Each side of our sofa test machine has a front and a rear post, and we need the member that ties them together at mid-height. The post faces stand 910 mm apart. The member's centre is 930 mm above the floor, on the posts' centre line.

The posts are 80 × 80 mm slotted aluminium. The facing sides have two upright slots, 8.2 mm wide, 20 mm either side of the centre line. At the member's height a 7 mm hole runs through the post from its far side into each slot, wide enough for a hex key.

The presses rack the frame along this side; take 1 kN of push or pull along the member. People will also lean on it. Indoor use. We build 60 machines with two each, so 120 a year.

The member has to meet two slots 40 mm apart and be tightened by a key through the post. A length of 80 × 40 mm slotted profile in 6063-T6 does that as it comes: laid flat, its two cores lie 20 mm either side of the centre, in line with the post's slots and key holes.

I saw it to 910 mm and tap both cores M8, 25 mm deep, at each end. Two screws an end share the 1 kN, 500 N each. A welded tube would need end plates and flat faces after welding.

Laid flat it is 80 mm wide, flush with the posts on both sides, and only 40 mm high. Nothing is drilled across it, and its slots stay free for covers or later brackets. At 120 a year a saw stop and a tapping jig are all the tooling.

CAD program (CadQuery, mm):

```python
"""Side rail, drawn on end: its length runs along z from the front post's face at z = 0, its 80 mm width along x and its 40 mm height along y, both about its centre line."""

import cadquery as cq

CELL, PROFILE, CORE, CORE_THREAD = 40, 80, 6.8, 25
SLOT = 8.2
LIP = 2.2
SLOT_DEPTH = 13.5
SLOT_HALF = [(SLOT / 2, 1), (SLOT / 2, -LIP), (10, -LIP), (10, -8.2), (4.7, -SLOT_DEPTH)]
CHAMBER_HALF = [(4.7, 13.5), (10.4, 7.8), (18, 7.8), (18, -7.8), (10.4, -7.8), (4.7, -13.5)]
POST_Y = (250, 1240)
BAY = POST_Y[1] - POST_Y[0] - PROFILE


def mirrored(half):
    """A whole outline, counter-clockwise, from its right half given from the top down."""
    return half[::-1] + [(-x, y) for x, y in half if x]


piece = (
    cq.Workplane("XY")
    .box(PROFILE, CELL, BAY, centered=(True, True, False))
    .edges("|Z")
    .fillet(3)
)

# Cores, corner hollows and the chamber between the cells
cores = cq.Workplane("XY").rarray(CELL, CELL, 2, 1).circle(CORE / 2).extrude(BAY)
corners = cq.Workplane("XY").rarray(PROFILE - 10, CELL - 10, 2, 2).rect(5.6, 5.6).extrude(BAY)
chamber = (
    cq.Workplane("XY")
    .polyline(mirrored(CHAMBER_HALF))
    .close()
    .extrude(BAY)
    .rotate((0, 0, 0), (0, 0, 1), 90)
)
piece = piece.cut(cores).cut(corners).cut(chamber)

# Slots: two in each wide side, one in each narrow side
slot = cq.Workplane("XY").polyline(mirrored(SLOT_HALF)).close().extrude(BAY)
for turn, x, y in (
    (0, -CELL / 2, CELL / 2),
    (0, CELL / 2, CELL / 2),
    (90, 0, PROFILE / 2),
    (180, -CELL / 2, CELL / 2),
    (180, CELL / 2, CELL / 2),
    (270, 0, PROFILE / 2),
):
    piece = piece.cut(slot.translate((x, y, 0)).rotate((0, 0, 0), (0, 0, 1), turn))

# M8 threads in both ends of the cores
for z in (0, BAY - CORE_THREAD):
    piece = piece.cut(
        cq.Workplane("XY", origin=(0, 0, z))
        .rarray(CELL, CELL, 2, 1)
        .circle(8 / 2)
        .extrude(CORE_THREAD)
    )

result = piece
```
